- Shuts an optical housing against daylight, and carries a detector tube and a circuit board.
- Datum: x back from the instrument's front, y left from its middle.
- Housing rim corners: (48.2,-122) (113,-122) (198,-37) (198,-80) (299,-80) (299,-34) (362,29) (362,90) (200,90) (194,96) (131,96) (111,76) (48.2,76). A wall stands at x 48.2. At y -111.5 a screw in a collar sticks out of it to x 52.5, 2.2 mm above the lid.
- M3 threads in the rim: (53.5,-100) (53.5,-30) (60,71) (126,78) (240,86.5) (358.5,74) (332,4) (294,-70) (230,-76.5) (201.5,21.5) (150,-80) (125,11). Foam under the lid is held at 2 mm by spacers there.
- Tube shield at (174.4,-5.6): spigot 33 mm, 2.5 deep; three M3 screws on a 24 mm radius at 0°, 120° and 240°.
- Board pillars, 4.2 mm, pressed in at x 212 and 322, y 7 and 81.
- No stray light or reflections inside.
- 1,000 a year.

The foam does the sealing, so the lid only has to be flat, stiff and dark. A plain 3 mm sheet of 5052 aluminium, laser cut and black anodised, does this without a mould or a bend.

The thickness also serves the parts on top. An M3 thread gets six turns straight in the sheet, so the tube shield needs no nuts that could fall among the optics. The 2.5 mm spigot ends inside the sheet, in a 33.3 mm hole. Light would have to turn two corners to pass it.

The outline follows the housing's rim with 5 mm corner radii. The front edge stops at x 48.7, 0.5 mm short of the wall, so the sheet does not scrape the wall. The screw in that wall overhangs this edge by 3.8 mm, so the lid does not lift straight off: it is raised 2 mm, drawn back 4 mm and then lifted. The twelve screw holes are 3.4 mm. The four pillar holes are cut to 4.2 mm.

The part in CadQuery (millimetres):

```python
"""Optics lid."""

from math import cos, radians, sin
import cadquery as cq

SIDES = (-1, 1)
CLEAR = {3: 3.4, 4: 4.5}  # clearance holes, by thread
FRAME_T = 1.2
FRONT = 47  # face of the chassis' front wall
CELL, RELAY = (86, 51), 45  # cell to slit
EM_ARM = 100
DEVIATION = 45
EM_PIVOT = (CELL[0], CELL[1] - RELAY - EM_ARM)
PMT = (
    EM_PIVOT[0] + (EM_ARM + 25) * cos(radians(90 - DEVIATION)),
    EM_PIVOT[1] + (EM_ARM + 25) * sin(radians(90 - DEVIATION)),
)
FACE = FRONT + FRAME_T
OUTLINE = [(46.5, -122), (113, -122), (198, -37), (198, -80), (299, -80), (299, -34), (362, 29), (362, 90), (200, 90), (194, 96), (131, 96), (111, 76), (46.5, 76)]
LID_SCREWS = [(53.5, -100), (53.5, -30), (60, 71), (126, 78), (240, 86.5), (358.5, 74), (332, 4), (294, -70), (230, -76.5), (201.5, 21.5), (150, -80), (125, 11)]
LID_T = 3
SHIELD_SPIGOT = (33, 2.5)
SHIELD_SCREWS = [(24 * cos(radians(a)), 24 * sin(radians(a))) for a in (0, 120, 240)]
BOARD_AT = (267, 44)
BOARD_HOLES = [(a * 55, b * 37) for a in SIDES for b in SIDES]


def holes(part, points, d, depth):
    return part.pushPoints(points).circle(d / 2).cutBlind(depth)


def lid_sheet(t, screw, tube, front):
    part = (
        cq.Workplane("XY")
        .polyline([(max(x, front), y) for x, y in OUTLINE])
        .close()
        .extrude(t)
        .edges("|Z")
        .fillet(5)
    )
    part = holes(part, [PMT], tube, t)
    return holes(part, LID_SCREWS, screw, t)


tapped = True

part = lid_sheet(LID_T, CLEAR[3], SHIELD_SPIGOT[0] + 0.3, FACE + 0.5)
part = holes(part, [(BOARD_AT[0] + x, BOARD_AT[1] + y) for x, y in BOARD_HOLES], 4.2, LID_T)
if tapped:
    part = holes(part, [(PMT[0] + x, PMT[1] + y) for x, y in SHIELD_SCREWS], 3, LID_T)

result = part
```
